- Job: close the underside of an insulator block that stands on an earthed steel channel, in a 1500 V DC fuse base.
- Datum: centre of the block's underside, which is 40 x 50 mm.
- Two wells, 11 mm wide, open downward at (±10, 0). They hold live screw heads. The surface path down a well is 17 mm; at least 20 mm is needed from head to channel.
- Two earthed M5 screws pass through at (0, ±14) and clamp the stack.
- Two 5.9 mm spigots on the block pass through at (8.5, 16.5) and (-8.5, -16.5). They are 4.2 mm long and must still reach at least 2 mm into the channel, which they locate.
- Warm cabinet, for years, without the clamping going slack.
- 40,000 a year.

The wells leave me 3 mm of creepage to find. Their edges lie 15.5 mm from the centre. A plate 35 mm long reaches 17.5, so the path runs 2 mm along the joint and 2 mm down the edge: 4 mm, and 21 in all.

The spigots limit the thickness. At 2 mm the spigots still enter the channel by 2.2 mm; a 3 mm plate would leave them 1.2 mm.

The plate only insulates and must not fight the spigots for position, so their holes are 6.2 mm. The screw holes are 5.5 mm, and their edges stay about 9 mm from the wells.

I choose SMC, a glass-filled polyester sheet compound. It resists tracking, and it does not creep under the screws in a warm cabinet as a thermoplastic would. A plain flat outline, 35 x 45 mm with 1 mm corners, compression moulds in a simple tool with its holes in place.

CAD program (build123d, mm):

```python
"""Insulating plate. The origin is the centre of its underside, on the channel; the block's underside, the brief's datum, is at z = 2."""

from build123d import *

PLATE_L, PLATE_W, PLATE_T, PLATE_R = 35, 45, 2, 1
PLATE_HOLE_D = 6.2  # for the block's spigots
INSERT_PITCH, BLOCK_SCREW_HOLE_D = 28, 5.5
INSERTS = [(0, s * INSERT_PITCH / 2) for s in (-1, 1)]
SPIGOT_X = 8.5
SPIGOT_Y = 16.5
SPIGOTS = [(s * SPIGOT_X, s * SPIGOT_Y) for s in (-1, 1)]

with BuildPart() as plate:
    with BuildSketch():
        RectangleRounded(PLATE_L, PLATE_W, PLATE_R)
        with Locations(*INSERTS):
            Circle(BLOCK_SCREW_HOLE_D / 2, mode=Mode.SUBTRACT)
        with Locations(*SPIGOTS):
            Circle(PLATE_HOLE_D / 2, mode=Mode.SUBTRACT)
    extrude(amount=PLATE_T)

result = plate.part
```
